Children will lift a 680 g toy by its cord. Something has to hold the cord so that its soldered and plugged cores never feel the pull: allow 20 N, for a jerk of three times the weight. One is needed where the cord enters the toy and one in the handset, so 100,000 a year.

Both places have the same seat. Two bosses stand 11 mm apart, one on each side of the cord, with pilot holes for 2.2 mm tapping screws. Between them a rib crosses under the cord, its top 3.2 mm below the bosses' tops. The cord is round, soft and 4.2 mm across. In the handset a wall curves past, so nothing may reach more than 3.5 mm beyond a screw's axis, and there are 5 mm of height above the bosses, screw heads included.

With the rib already under the cord, a flat bar across the two bosses is all that is missing. Screwed down hard it leaves 3.2 mm for a 4.2 mm cord, a squeeze of 24% that the bosses set and the assembler can't overdo.

To hold 20 N at a friction of 0.4 on two faces, the squeeze must be 25 N. The bar is 5.4 mm wide and 2 mm thick, so over the 11 mm span it sees 25 x 11 / 4 / 3.6 = 19 MPa. That stress stays on for the toy's life, and plain nylon would creep and let go; hence PA6 with 30% glass, injection moulded. The grip itself has to be proved by a pull test.

The ends are round and reach 2.7 mm beyond the screws, inside the handset's wall. Two plain 2.5 mm holes clear the screws. Bar and heads together stand under 4 mm high.

The model, in FreeCAD:

```python
"""Cable clamp."""

import math

import FreeCAD as App
import Part
from FreeCAD import Vector

SIDES = (1, -1)  # left, right
DRAFT = 1
SMALL_HOLE = 2.5
CLAMP_SPAN = 11
CLAMP_W = 5.4
CLAMP_T = 2


def drafted_oblong(span, width, height, draft=DRAFT):
    """An oblong along Y, raised from z = 0; it narrows by the draft."""
    r0 = width / 2
    r1 = r0 - height * math.tan(math.radians(draft))
    y = span / 2
    profile = Part.makePolygon([
        Vector(-r0, -y, 0),
        Vector(r0, -y, 0),
        Vector(r1, -y, height),
        Vector(-r1, -y, height),
        Vector(-r0, -y, 0),
    ])
    middle = Part.Face(profile).extrude(Vector(0, span, 0))
    end = Part.makeCone(r0, r1, height, Vector(0, y, 0), Vector(0, 0, 1), 180)
    other_end = end.rotated(Vector(0, 0, 0), Vector(0, 0, 1), 180)
    return middle.multiFuse([end, other_end]).removeSplitter()


clamp = drafted_oblong(CLAMP_SPAN, CLAMP_W, CLAMP_T)
for side in SIDES:
    hole = Part.makeCylinder(SMALL_HOLE / 2, CLAMP_T + 2, Vector(0, side * CLAMP_SPAN / 2, -1))
    clamp = clamp.cut(hole)

result = clamp
Part.show(result)
```
